A toy holds on to walls by a pressure about 0.8 kPa below the room's, under its belly. This part closes the gap between belly and wall at one end.

- Seat on the belly: 38 mm long and 1.5 mm wide, its inner edge 1.8 mm above the wall, sloping outward and down at 26 degrees. The part is stuck there.
- At both corners it meets a similar seal along the side, whose seat is at right angles to this one.
- The body may ride 0.2 mm higher than nominal, and the gap must still close before suction builds up.
- It slides along painted plaster, tile and glass at 0.2 m/s, either way, over seams 0.5 mm high.
- It must press lightly, since the tyres need the load.
- 200,000 a year.

The seal has to follow the wall with almost no force, so I use PET film only 0.05 mm thick. It is die cut with a band of adhesive on its inner edge, and the lip is formed hot.

From the seat's inner edge the film runs flat for 4.2 mm at the seat's slope, then turns through a heel of 2 mm radius. Drawn free, the heel reaches 0.3 mm past the wall. With the body 0.2 mm high, 0.1 mm of spring is left to close the gap, which is little and needs testing. Suction then presses the film down further.

Beyond the heel the lip rises at 35 degrees to the wall and ends 0.9 mm above the heel, so a 0.5 mm seam meets a ramp and not an edge. The ends are mitred, from 37.8 mm long at the seat to 45.4 at the heel, to follow the side seals at the corners. They do not quite meet: a slit 0.14 mm wide is left between the films, and the heels, cut square, end 1 mm short of the corner. About 0.6 mm² stays open at each corner, a small leak that the fan has to make up.

CAD program (OpenSCAD, mm):

```openscad
// End skirt, drawn with its flat level: y runs along the seat, x from the seat's inner edge down its slope, and the face at z = SKIRT_T is stuck on. In use it is tilted by SKIRT_ANGLE.

$fn = 96;

BELLY_Z = 1.8;
SKIRT_X = 19;
SKIRT_T = 0.05;
SKIRT_ANGLE = 26;
// the skirt's round heel is drawn free, into the wall that it presses on; its edge stands 1 above the heel
LIP_R = 2;
LIP_ANGLE = 35;
LIP_L = 1;
SKIRT_PRESS = 0.3;
SKIRT_W = (BELLY_Z + SKIRT_PRESS - SKIRT_T - (LIP_R + SKIRT_T) * (1 - cos(SKIRT_ANGLE))) / sin(SKIRT_ANGLE);  // as far as the heel

function polar(r, a) = r * [cos(a), sin(a)];

function arc(centre, r, from, to) =
    let (n = ceil($fn * abs(to - from) / 360))
    [for (i = [0:n]) centre + polar(r, from + (to - from) * i / n)];

// Half the length of a skirt at a distance across its flat: the ends are mitred as far as the heel, and square along the lip.
function skirt_reach(reach, flat) = reach - 0.1 + min(flat, SKIRT_W) * cos(SKIRT_ANGLE);

reach = SKIRT_X;

turn = SKIRT_ANGLE + LIP_ANGLE;
centre = [SKIRT_W, SKIRT_T + LIP_R];
half = [for (x = [0, SKIRT_W, 2 * SKIRT_W]) [x, skirt_reach(reach, x)]];

module profile() {
    lip = polar(LIP_L, turn);
    polygon(concat(
        [[0, 0]],
        arc(centre, LIP_R + SKIRT_T, -90, turn - 90),
        [centre + polar(LIP_R + SKIRT_T, turn - 90) + lip,
         centre + polar(LIP_R, turn - 90) + lip],
        arc(centre, LIP_R, turn - 90, -90),
        [[0, SKIRT_T]]
    ));
}

module outline() {
    polygon(concat(
        [for (p = half) [p.x, -p.y]],
        [for (i = [len(half) - 1:-1:0]) half[i]]
    ));
}

intersection() {
    rotate([90, 0, 0])
        linear_extrude(height = 4 * reach, center = true)
            profile();
    translate([0, 0, -1])
        linear_extrude(height = 6)
            outline();
}
```
